Site power, 208 V at 50 A, enters our rack at the rear. Design the box round its isolator and breakers; it stays when the front panel comes off. Take x, y and depth from the middle of the panel's rear face, seen from outside. Two brackets, 438 mm apart, take M5 screws from outside at y 0, depth 80. An M4 panel screw arrives at (210, 0). The gear's bridge is held through the right wall by 2.9 mm screws at y ±18, depth 46.5. Its stay has M4 threads at (−83, ±15) and presses the back, at depth 123.8, with up to 50 N. Back wall: glands M32 at (188, 0), M40 at (188, ±56), earth bolt M6 at (−185, −60). Top and bottom covers have screw holes at y ±75, depths 16 and 109. It passes a 451 mm opening behind a 177 mm high panel. Indoors, 60 a year.

Both sides and the back are one strip of 1.2 mm DC01 steel, laser cut, folded four times and zinc plated. Top and bottom stay open until the wiring is done, and then take the covers.

The box is 437 mm wide, 1 mm less than the gap between its brackets. The full 438 mm would leave no play, and folding can easily add 0.5 mm, so it might jam on its way in. The covers' designer is asked for a width of 434.6 mm, 1 mm less than a 438 mm box would take, and the bridge's designer for a right end at x 217.3, which is 0.5 mm shorter. With 2.4 mm screw heads on both sides the box measures 442 mm and still passes the 451 mm opening. Its 170 mm height stays 3.5 mm inside the panel's edges.

At the front, 17 mm flanges turn inward. The right one has a hole for an M4 clinch nut, and the side walls have holes for M5 ones, because such thin sheet holds no thread. So the brackets carry the box while the panel is off.

A 50 N push through the stay gives the back about 50 × 135.5 × 301.5 / 437 / (161 × 1.2² / 6) = 121 MPa. It flexes visibly but stays below the steel's yield of about 200 MPa.

CAD program (CadQuery, mm):

```python
"""Mains box."""

import cadquery as cq

PANEL_T = 3
CLEAR = {2.9: 3.2, 3: 3.4, 4: 4.5, 5: 5.5, 6: 6.6, 10: 11, 12: 13.5}
CLINCH = {3: (4.2, 6.3, 1.5), 4: (5.4, 7.9, 2), 5: (6.4, 8.7, 2), 6: (8.7, 11, 4)}  # shank, body, height
BUSH_PLAY = 0.3  # of a threaded bush in its panel hole
DEPTH = 800
THIN_T = 1.2
UPRIGHT_Y = DEPTH / 2 - 40
SHELF_W = 438
SHELF_SCREW_Y = 280
BOX_FLANGE = 17
COVER_SCREW = 10
COVER_INSET = 16
RAIL_DEEP = 7.5
NOSE_Z = 62
NOSE_PROUD = 6
RAIL_Z = PANEL_T + NOSE_PROUD - NOSE_Z
BRIDGE_SCREWS = (18, 14)
MAINS_BOX, MAINS_SCREW_X = (SHELF_W - 1, 170, 125), (-116, 210)  # 1 mm narrower than the gap between its brackets
MAINS_BRACKET_HOLE = (0, SHELF_SCREW_Y - UPRIGHT_Y)  # two brackets hold the box while its panel is off
MAINS_GLAND_X = 188
MAINS_GLANDS = {"feed": (40, MAINS_GLAND_X, 56), "pumps": (32, MAINS_GLAND_X, 0), "mains": (40, MAINS_GLAND_X, -56)}
MAINS_BOLT_AT = (-185, -60)
STAY_X = -97
STAY_SCREWS = (14, 15)


def pierce(body, points, d, plane="XY", offset=0, depth=1000):
    """Round holes, so deep to both sides of the plane."""
    holes = cq.Workplane(plane).workplane(offset=offset).pushPoints(points).circle(d / 2).extrude(depth, both=True)
    return body.cut(holes)


def corners(w, h, x=0, y=0):
    return [(x + i * w / 2, y + j * h / 2) for i in (-1, 1) for j in (-1, 1)]


def gland_holes(body, glands, z=0):
    for d, x, y in glands.values():
        body = pierce(body, [(x, y)], d + BUSH_PLAY, offset=z, depth=PANEL_T)
    return body


def cover_screws(size):
    """Where the covers' screws stand in a box's side walls: y, z."""
    return corners(size[1] - 2 * COVER_SCREW, size[2] - 2 * COVER_INSET, 0, -size[2] / 2)


def box_wall(size):
    """Sides and back of a box in one strip, with flanges turned in behind the panel."""
    w, h, d = size
    wall = (
        cq.Workplane("XY")
        .workplane(offset=-d)
        .box(w, h, d, centered=(True, True, False))
        .edges("|Y")
        .fillet(2 * THIN_T)
        .faces("<Y or >Y")
        .shell(-THIN_T)
    )
    # opening between the flanges
    wall = wall.cut(cq.Workplane("XY").box(w - 2 * BOX_FLANGE, 2 * h, 2 * THIN_T))
    return pierce(wall, cover_screws(size), CLEAR[2.9], "YZ")


BRIDGE_Z = RAIL_Z - RAIL_DEEP
MAINS_BRIDGE_HOLES = [(s * BRIDGE_SCREWS[0], BRIDGE_Z + BRIDGE_SCREWS[1]) for s in (-1, 1)]
STAY_FOOT = [(STAY_X + STAY_SCREWS[0], s * STAY_SCREWS[1]) for s in (-1, 1)]

box = box_wall(MAINS_BOX)
box = pierce(box, [(MAINS_SCREW_X[1], 0)], CLINCH[4][0], depth=THIN_T)
box = pierce(box, [MAINS_BRACKET_HOLE], CLINCH[5][0], "YZ")
box = gland_holes(box, MAINS_GLANDS, -MAINS_BOX[2])
box = pierce(box, [MAINS_BOLT_AT], CLEAR[6])
box = pierce(box, STAY_FOOT, CLEAR[4])
box = pierce(box, MAINS_BRIDGE_HOLES, CLEAR[2.9], "YZ", MAINS_BOX[0] / 2, THIN_T)

result = box
```
